Two 10 kg battery packs slide into a drone's box from behind, and this bar keeps them there. From the aircraft's centre the packs' flat rear faces lie 135 mm back and their handles hang down to 453 mm above the ground; the box's sides stand 195.4 mm apart inside, each with a hooked slot for an M5 thumb screw, 12 mm long under its head, whose resting place is 141.35 mm back and 410 mm up. The hirer loosens the screws, lifts the bar 10 mm and draws it out, often with wet hands; it must hold 400 N from the packs, and 200 are needed a year.

The slots do the locking, so the bar itself can be a plain round rod with an M5 thread in each end. The screws stay in it, and nothing small gets lost on a roof job.

The distance between slot and packs sets the radius: 141.35 − 135 = 6.35 mm, so a 12.7 mm stock rod just touches them. With 400 N spread over its length it bends with 400 × 195 / 8 = 9.8 N m, which makes 49 MPa. Aluminium 6061-T6 carries that several times over, and anodising suits the wet.

It is 194.9 mm long, 0.5 mm less than the box is wide inside. At the full 195.4 mm it would have no play: a bar slightly long, or a box slightly narrow, would bind as the hirer draws it out. The screws pull the sides in against its ends. The threads are 12 mm deep, enough for the whole screw, and 0.5 mm chamfers take the edge off for the hand. The rod's top is at 416 mm, well below the handles.

The part in OpenSCAD (millimetres):

```openscad
// Battery bar. Here it stands along z with one end on z = 0; in the aircraft it lies level across the box.

$fn = 96;

PITCH = 0.8;  // M5
LEAD_IN = 0.5;
SPACER_TAP = 12;
SHEET = 2.28;
BOX_Y = 100;
BOX_INSIDE = BOX_Y - SHEET;
BAR_D = 12.7;
BAR_PLAY = 0.5;  // so that it doesn't bind between the box's sides; the screws pull them in
eps = 0.01;

// A blind hole down from z = 0, with the drill's point.
module drilled(d, depth) {
    rotate_extrude()
        polygon([[0, eps], [d / 2, eps], [d / 2, -depth], [0, -depth - 0.3 * d]]);
}

// A blind thread down from z = 0, in a hole that is three pitches deeper.
module tap_hole(d, depth) {
    drilled(d - PITCH, depth + 3 * PITCH);
    translate([0, 0, -depth])
        cylinder(d = d, h = depth + eps);
}

module bar(d, length) {
    r = d / 2;
    rotate_extrude()
        polygon([
            [0, 0], [r - LEAD_IN, 0], [r, LEAD_IN],
            [r, length - LEAD_IN], [r - LEAD_IN, length], [0, length]
        ]);
}

length = 2 * BOX_INSIDE - BAR_PLAY;

difference() {
    bar(BAR_D, length);
    translate([0, 0, length])
        tap_hole(5, SPACER_TAP);
    rotate([180, 0, 0])
        tap_hole(5, SPACER_TAP);
}
```
